An electrical cabinet of 2 mm sheet has an open front, 1696 x 636 mm inside with corners of 33 mm radius. It needs a frame in that opening, to stiffen the sheet and to give the door something to latch and seal against. The door is 1676 x 616 mm, sits centrally in the opening, flush with its front plane, and needs about 2 mm of clearance all round. Two latch cams bear on the frame from behind, in a plane 16 mm behind the front, and their tips reach to 1 mm below the cabinet's top sheet. A self-adhesive foam seal sticks to the same rear face along the top and sides. The air outside is dusty. One cabinet goes into each of 200 machines a year.

Between sheet and door there are 10 mm all round. An 8 mm thick bar fills that and leaves the 2 mm clearance. The latches fix its depth at 16 mm. The cams then overlap the top bar by 7 mm, and the rear face is a flat, 8 mm wide land for the seal.

I bend the frame from one length of 8 x 16 flat bar in S235. Cutting it from 16 mm plate would turn nearly the whole 1696 x 636 blank into scrap, and mitred bars would need four corner welds. The corners have 33 mm outside radius to lie in the sheet, so 25 mm inside, about three times the bar's thickness, which bends cold.

The two ends meet in the middle of the bottom side with a 0.5 mm gap, away from the latches and the seal. Welding the bar to the cabinet bridges it.

CAD program (CadQuery, mm):

```python
"""Cabinet rim."""

import cadquery as cq

SHEET = 2
DECK_Z = 750
SKIRT_Z = 110
CAB_W = 1700
CAB_R = 35
CAB_H = DECK_Z - SKIRT_Z
CAB_MID = (DECK_Z + SKIRT_Z) / 2
RIM_W = 8
RIM_D = 16
RIM_GAP = 0.5


def cabinet_block(inset):
    return (
        cq.Workplane("XZ", origin=(0, 0, CAB_MID))
        .rect(CAB_W - 2 * inset, CAB_H - 2 * inset)
        .extrude(-RIM_D)
        .edges("|Y")
        .fillet(CAB_R - inset)
    )


rim = cabinet_block(SHEET).cut(cabinet_block(SHEET + RIM_W))

# the bent bar's ends meet here
gap = (
    cq.Workplane("XY", origin=(0, 0, SKIRT_Z))
    .box(RIM_GAP, RIM_D, CAB_MID - SKIRT_Z, centered=(True, False, False))
)
rim = rim.cut(gap)

result = rim
```
